On each side of a tracked robot this piece carries drive, up to 400 N m at 100 rpm, from one track's wheel hub to another's while turning freely round a shaft 80 mm in diameter. From its inboard end, bearings of 80 × 100 × 10 mm on the shaft lie at 0 to 10 and 398 to 408 mm, hubs of 108 mm bore at 13 to 165 and 243 to 395 mm, and two bearings of 110 mm bore, on the modules' side plates, at 188 to 196 and 212 to 220 mm. Each hub has a keyway for a 6 × 6 × 50 mm key at its middle and two 9 mm radial holes at 120° either side of it; six pieces are needed a year.

Everything must slide on from one end or the other, so the diameters step up to a single collar. This is 114 mm across, from 165 to 188 mm. The inboard hub stops against one side of it, and the two 110 mm bearings against the other. The outboard hub seat, at just under 108 mm, lets those bearings pass.

The bore is 98 mm, opened at each end to seat the shaft's bearings against a 1 mm shoulder. Under each hub the sleeve is relieved to 103 mm in two places, so the hub slides on three short lands and not on 152 mm of close fit. The wall is 2.5 mm there, and 400 N m shears it at about 10 MPa.

The key carries 400 / 0.054 = 7.4 kN, or 48 MPa on 44 mm of straight flank, 3.5 mm deep. Below the keyway 1.5 mm of wall remains, the thinnest place. Two M8 threads for each hub only keep it from sliding. Thin walls and bearing seats call for 7075, turned from tube.

CAD program (CadQuery, mm):

```python
"""Knee sleeve. Turns on the knee shaft, and carries the drive from the front belt to the rear belt. One hub goes on from each end; the collar stops the inner one and the two bearings. z runs outward from the robot's centre plane, and the sleeve's inboard end lies at z = 248."""

import cadquery as cq

LEAD_IN = 0.5
SLIP = 0.04
TIGHT = 0.02
PLATE = 8
SPAN = 182
WHEEL_WIDE, DISC_THICK, DISC_WEB = 166, 15, 8
HUB_LONG = WHEEL_WIDE - 2 * (DISC_THICK - DISC_WEB)
SHAFT_BEARING_D, SHAFT_BEARING_WIDE = 100, 10
SLEEVE_BEARING_BORE = 110
HUB_START = (SPAN - HUB_LONG) / 2
KNEE_HUB_BORE, KNEE_HUB_SCREWS, KEY, KEY_LONG, KEY_SUNK = 108, (120, 240), 6, 50, 3.5  # DIN 6885 key 6 x 6
THIGH_INNER = 238
THIGH_OUTER = THIGH_INNER + PLATE + SPAN
FLIPPER_INNER = 468
FLIPPER_OUTER = FLIPPER_INNER + PLATE + SPAN
SLEEVE_START, SLEEVE_END = THIGH_INNER + PLATE + 2, FLIPPER_OUTER - 2

knee_hub_middles = [z + PLATE + SPAN / 2 for z in (THIGH_INNER, FLIPPER_INNER)]

# radii
seat = (SHAFT_BEARING_D - TIGHT) / 2
land = (KNEE_HUB_BORE - SLIP) / 2
journal = (SLEEVE_BEARING_BORE + 0.01) / 2
collar = (SLEEVE_BEARING_BORE + 4) / 2
relief, bore = 103 / 2, 98 / 2
start, end = THIGH_OUTER - HUB_START, THIGH_OUTER + PLATE


def reliefs(hub):
    """Profile points of the two shallow grooves under a hub, with a lead-in at each rim."""
    points = []
    for middle in (hub - 48, hub + 48):
        low, high = middle - 19, middle + 19
        points += [
            (land, low - LEAD_IN), (land - LEAD_IN, low), (relief, low),
            (relief, high), (land - LEAD_IN, high), (land, high + LEAD_IN),
        ]
    return points


near, far = [reliefs(hub) for hub in knee_hub_middles]
profile = [
    (seat, SLEEVE_START + LEAD_IN), (seat + LEAD_IN, SLEEVE_START),
    (land - LEAD_IN, SLEEVE_START), (land, SLEEVE_START + LEAD_IN),
    *near,
    (land, start),
    (collar - LEAD_IN, start), (collar, start + LEAD_IN),
    (collar, end - LEAD_IN), (collar - LEAD_IN, end),
    (journal, end), (journal, FLIPPER_INNER), (land, FLIPPER_INNER + 2),
    *far,
    (land, SLEEVE_END - LEAD_IN), (land - LEAD_IN, SLEEVE_END),
    (seat + LEAD_IN, SLEEVE_END), (seat, SLEEVE_END - LEAD_IN),
    (seat, SLEEVE_END - SHAFT_BEARING_WIDE), (bore, SLEEVE_END - SHAFT_BEARING_WIDE),
    (bore, SLEEVE_START + SHAFT_BEARING_WIDE), (seat, SLEEVE_START + SHAFT_BEARING_WIDE),
]
sleeve = cq.Workplane("XZ").polyline(profile).close().revolve(360, (0, 0, 0), (0, 1, 0))

for hub in knee_hub_middles:
    keyway = (
        cq.Workplane("YZ", origin=(KNEE_HUB_BORE / 2 - KEY_SUNK, 0, hub))
        .slot2D(KEY_LONG, KEY, 90)
        .extrude(10)
    )
    sleeve = sleeve.cut(keyway)
    for angle in KNEE_HUB_SCREWS:
        screw = cq.Workplane("YZ", origin=(0, 0, hub)).circle(8 / 2).extrude(2 * land)
        sleeve = sleeve.cut(screw.rotate((0, 0, 0), (0, 0, 1), angle))

result = sleeve
```
